This gear is the servo's output: driven inside the case, it carries the user's arm outside. Datum: its axis and underside, +x toward the driving pinion; millimetres.

- Pinion: 8 teeth, module 0.22, 25°, shift 0.4, tip radius 1.15, 4 away, teeth from z = -0.2 to 3.0. Ratio 3.5:1.
- Sensor shaft from below: 0.8 diameter, flat 0.15 deep toward +x, end at z = 2.6. It must turn without slack and take no thrust.
- The gear rests on another gear's 9-tooth pinion at z = 0.
- Cover: bore 3.45 from z = 3.1 to 4.3, with a thrust face of 4.5 diameter at z = 3.1; room radius 3.4; roof at z = 3.6.
- Stop ribs hang from the roof to z = 3.1, with faces at ±74° from +x. Travel ends at ±94°.
- Arm: 24-tooth spline, 3.4 over crests, 3.15 at roots, top at z = 6.6, held by a 1.4 x 4 screw through 1.1 of the arm.
- Stall 27.3 mN m. 200,000 a year.

Teeth, bearing and spline must run true to each other, so I mould them as one PA6 piece and sink all three in the same mould half.

The 28-tooth wheel has a 2.9 mm face. The mesh force of 27.3 / 3.11 = 8.8 N then puts about 34 MPa on the roots, below the 45 MPa or so at which moist nylon yields. Six pockets, 2 mm deep, core the thick web from below.

A 3.42 mm journal stands just over the spline's crests, so the spline passes through the bore. Below it, a 4.5 mm collar ends at z = 3.0, with 0.1 mm of end play.

The sensor's socket is flatted, and two crush ribs press the shaft on that flat. It is 2.8 mm deep, so the shaft never bottoms. The lug stands opposite the pinion, 24° wide, which makes it meet the ribs at ±94°. A 1.1 mm pilot, 3.4 mm deep, takes the arm's screw.

CAD program (build123d, mm):

```python
"""Output gear. The last wheel with its stop lug, thrust collar, journal and spline. Its origin is the middle of its underside."""

from collections import namedtuple
from math import acos, cos, degrees, pi, radians, sin, tan
from build123d import *

HEIGHT = 17.5
DRAFT = 0.5
LEAD_IN = 0.3
FINE_LEAD_IN = 0.15
LEAD_ANGLE = 30
CENTRES = 4
SHAFT_D = 0.8
END_PLAY = 0.1
CLEAR = 0.2
PRESS = 0.02
LIGHT_PRESS = 0.01
CRUSH = 0.045
CRUSH_R = 0.12
Teeth = namedtuple("Teeth", "module count pressure_angle shift tip")
LAST_PINION, LAST_WHEEL = Teeth(0.22, 8, 25, 0.4, 1.15), Teeth(0.22, 28, 25, -0.3, 3.27)
TIP_CLEAR = 0.04
FINE_FACE = 0.6
THIRD_FACE = 1.15
OUTPUT_FACE = 2.9
FIRST_Z = 10.25
SECOND_Z = FIRST_Z + FINE_FACE + CLEAR
THIRD_Z = SECOND_Z + FINE_FACE + CLEAR
OUTPUT_Z = THIRD_Z + THIRD_FACE + CLEAR
THRUST_Z = OUTPUT_Z + OUTPUT_FACE + CLEAR  # the cover's thrust face, which keeps this gear down
SPLINE_TEETH, SPLINE_D, SPLINE_ROOT, SPLINE_TOP, SPLINE_ROUND = 24, 3.4, 3.15, 19.8, 0.45
JOURNAL_D = SPLINE_D + 0.02  # it stands just over the crests
PILOT_D, PILOT_DEPTH = 1.1, 3.4  # for the 1.4 horn screw
THRUST_D, POCKETS, POCKET_R, POCKET_D, POCKET_DEPTH = 4.5, 6, 1.7, 1, 2
LUG_ANGLE = 24
LUG_R = (2.4, 3.25)
LUG_H = 0.55
POT_GRIP = 2.6
POT_FLAT = 0.15
ON_PLANE = (Align.CENTER, Align.CENTER, Align.MIN)


def polar(r, angle):
    return r * cos(radians(angle)), r * sin(radians(angle))


def involute_teeth(gear, mate):
    """A spur gear's outline, with a tooth on +x and round roots that clear the tips of its mate."""
    module, count, pressure_angle, shift, tip = gear
    pitch = module * count / 2
    base = pitch * cos(radians(pressure_angle))
    root = CENTRES - mate.tip - TIP_CLEAR
    fillet_top = root + 0.35 * module
    start = max(base, fillet_top)

    def half_tooth(r):
        def involute(radius):
            return tan(acos(base / radius)) - acos(base / radius)

        return degrees((pi / 2 + 2 * shift * tan(radians(pressure_angle))) / count + involute(pitch) - involute(r))

    radii = [start + (tip - start) * f for f in (0, 0.15, 0.4, 0.7, 1)]
    step, foot = 360 / count, half_tooth(start)
    with BuildLine() as tooth:
        for side in (-1, 1):
            Spline(*[polar(r, side * half_tooth(r)) for r in radii])
            if fillet_top < base:
                Line(polar(fillet_top, side * foot), polar(base, side * foot))
        CenterArc((0, 0), tip, -half_tooth(tip), 2 * half_tooth(tip))
        ThreePointArc(polar(fillet_top, foot), polar(root, step / 2), polar(fillet_top, step - foot))
    with BuildSketch() as teeth:
        make_face([edge.rotate(Axis.Z, k * step) for k in range(count) for edge in tooth.edges()])
    return teeth.sketch


def spline_teeth(press=0.0):
    """The outline of the output spline, with round crests and roots, or with a press that of a horn's socket."""
    step = 360 / SPLINE_TEETH
    tip, root = (SPLINE_D - press) / 2, (SPLINE_ROOT - press) / 2
    middle = (tip + root) / 2
    with BuildLine() as tooth:
        ThreePointArc(polar(middle, -step / 4), polar(tip, 0), polar(middle, step / 4))
        ThreePointArc(polar(middle, step / 4), polar(root, step / 2), polar(middle, 3 * step / 4))
    with BuildSketch() as teeth:
        make_face([edge.rotate(Axis.Z, k * step) for k in range(SPLINE_TEETH) for edge in tooth.edges()])
    return teeth.sketch


def sector(inner, outer, start, angle):
    with BuildSketch() as ring:
        with BuildLine():
            inside, outside = CenterArc((0, 0), inner, start, angle), CenterArc((0, 0), outer, start, angle)
            Line(inside @ 0, outside @ 0)
            Line(inside @ 1, outside @ 1)
        make_face()
    return ring.sketch


def tight_hole(d, flat=0.0, press=PRESS, ribs=3):
    """A hole with crush ribs for a shaft of d, which may have a flat toward +x."""
    with BuildSketch() as hole:
        Circle((d - press) / 2)
        with PolarLocations(d / 2 - CRUSH + CRUSH_R, ribs):
            Circle(CRUSH_R, mode=Mode.SUBTRACT)
        with Locations((d / 2 - flat, 0)):
            Rectangle(d, d, align=(Align.MIN, Align.CENTER), mode=Mode.SUBTRACT)
    return hole.sketch


def lead_in(d, depth=LEAD_IN):
    """Chamfers the mouth of a hole of d that runs along +z from the present location, and the ends of its crush ribs."""
    slope = tan(radians(LEAD_ANGLE))
    Cone(d / 2 + depth * slope, d / 2 - 2 * CRUSH, depth + 2 * CRUSH / slope, align=ON_PLANE, mode=Mode.SUBTRACT)


collar_top, journal_top, top = THRUST_Z - END_PLAY - OUTPUT_Z, HEIGHT - OUTPUT_Z, SPLINE_TOP - OUTPUT_Z
with BuildPart() as crown:
    Cylinder(JOURNAL_D / 2, top, align=ON_PLANE)
    fillet(crown.edges().sort_by(Axis.Z)[-1], SPLINE_ROUND)
with BuildPart() as gear:
    extrude(spline_teeth(), top)
    add(crown.part, mode=Mode.INTERSECT)
    split(bisect_by=Plane.XY.offset(journal_top), keep=Keep.TOP)
    Cylinder(JOURNAL_D / 2, journal_top, align=ON_PLANE)
    Cylinder(THRUST_D / 2, collar_top, align=ON_PLANE)
    extrude(involute_teeth(LAST_WHEEL, LAST_PINION), OUTPUT_FACE)
    extrude(sector(*LUG_R, 180 - LUG_ANGLE / 2, LUG_ANGLE), OUTPUT_FACE + LUG_H, dir=(0, 0, 1))
    with Locations((0, 0, top)):
        CounterSinkHole(PILOT_D / 2, PILOT_D / 2 + FINE_LEAD_IN, PILOT_DEPTH, 90)
    with BuildSketch(), PolarLocations(POCKET_R, POCKETS, 180 / POCKETS):  # cored for an even wall
        Circle(POCKET_D / 2)
    extrude(amount=POCKET_DEPTH, taper=DRAFT, mode=Mode.SUBTRACT)
    # The potentiometer's shaft is keyed by its flat from the mouth on, and stays clear of the floor
    extrude(tight_hole(SHAFT_D, POT_FLAT, LIGHT_PRESS), POT_GRIP + CLEAR, mode=Mode.SUBTRACT)
    with Locations((-POT_FLAT / 2, 0)):
        lead_in(SHAFT_D - POT_FLAT / 2)

result = gear.part
```
